- Purpose: hold a servo motor on a housing plate and let it slide to tension a toothed belt.
- Datum: motor axis; x points along the belt to the joint. All in mm.
- Motor: 80 pilot, 3 high; four 7 mm holes on a 100 circle at 45°. It comes through the housing plate with its pulley already on, 50 across.
- Housing plate: flat face, opening 98 × 88; four clamp screws M6 at x = ±45, y = ±62 in slots 10 longer than needed.
- An M5 tension screw pulls from the rear wall, along y = 0.
- Room: 15 deep under the housing plate, side walls at y = ±83, pillars 76 behind the axis.
- Loads: 6.3 N m peak torque, 283 N belt pull plus preload.
- Four per station, 100 a year, in a closed housing.

The plate slides on one face and sets the motor square to the belt, so flatness matters most. It is milled from ground 6061-T6 tooling plate, which is already flat.

At 130 × 144 mm it overlaps the housing's opening on every side and still has 11 mm to each side wall. Its rear edge is 65 mm behind the axis, so it can move 5 mm either way before the pillars.

The 80 mm bore centres the motor's pilot and lets the 50 mm pulley pass. Motor and pulley therefore go in as one unit.

A thickness of 10 mm gives the M6 threads good length and room for the M5 tension thread in the rear edge. That thread lies at mid-thickness on the belt's line, so the screw draws the plate without turning it. It ends 3 mm short of the bore. Four threads take the motor and four the clamp screws, which hold the belt's pull once it is set.

CAD program (build123d, mm):

```python
"""Motor plate. Slides on the housing plate to tension the belt; origin on the motor's axis."""

import math
from build123d import *

X = Vector(1, 0, 0)
Z = Vector(0, 0, 1)
BOTH = (-1, 1)
PITCH = {3: 0.5, 4: 0.7, 5: 0.8, 6: 1, 8: 1.25, 10: 1.5, 12: 1}
TAP_DRILL = {3: 2.5, 4: 3.3, 5: 4.2, 6: 5, 8: 6.8, 10: 8.5, 12: 11}
LEAD_IN = 0.5
HUB_L = 96
PULLEY_WEB = 10
PULLEY_FACE = HUB_L + PULLEY_WEB
PLATE_IN = PULLEY_FACE + 16
MOTOR_PCD = 100
MOTOR_PILOT = 80
SLIDE = (130, 144)
SLIDE_T = 10
SLIDE_SCREWS = (90, 124)


def polar(radius, degrees, z=0):
    return Vector(radius * math.cos(math.radians(degrees)), radius * math.sin(math.radians(degrees)), z)


def circle_of(pcd, count, first, z):
    return [polar(pcd / 2, first + 360 * k / count, z) for k in range(count)]


def pattern_of(spans, z, x=0, y=0):
    return sorted({(x + i * spans[0] / 2, y + j * spans[1] / 2, z) for i in BOTH for j in BOTH})


def facing(point, way):
    return Location(Plane(origin=point, z_dir=way))


def boss(d, points, way, height, mode=Mode.ADD):
    with Locations(*[facing(p, way) for p in points]):
        Cylinder(d / 2, height, align=(Align.CENTER, Align.CENTER, Align.MIN), mode=mode)


def drill(d, points, way, depth):
    boss(d, points, way, depth, Mode.SUBTRACT)


def tap(size, points, way, depth):
    """A blind thread, drilled three pitches deeper."""
    drill(size, points, way, depth)
    drill(TAP_DRILL[size], points, way, depth + 3 * PITCH[size])


def seat(d, points, way, depth):
    """A fitted bore with its lead-in."""
    drill(d, points, way, depth)
    with Locations(*[facing(p, way) for p in points]):
        Cone(d / 2 + LEAD_IN, d / 2, LEAD_IN, align=(Align.CENTER, Align.CENTER, Align.MIN), mode=Mode.SUBTRACT)


TENSION_Z = PLATE_IN - SLIDE_T / 2

low = PLATE_IN - SLIDE_T
with BuildPart() as plate:
    with BuildSketch(Plane.XY.offset(low)):
        RectangleRounded(*SLIDE, 5)
    extrude(amount=SLIDE_T)
    seat(MOTOR_PILOT, [(0, 0, PLATE_IN)], -Z, SLIDE_T)
    drill(6, pattern_of(SLIDE_SCREWS, low) + circle_of(MOTOR_PCD, 4, 45, low), Z, SLIDE_T)
    tap(5, [(-SLIDE[0] / 2, 0, TENSION_Z)], X, 19.5)

result = plate.part
```
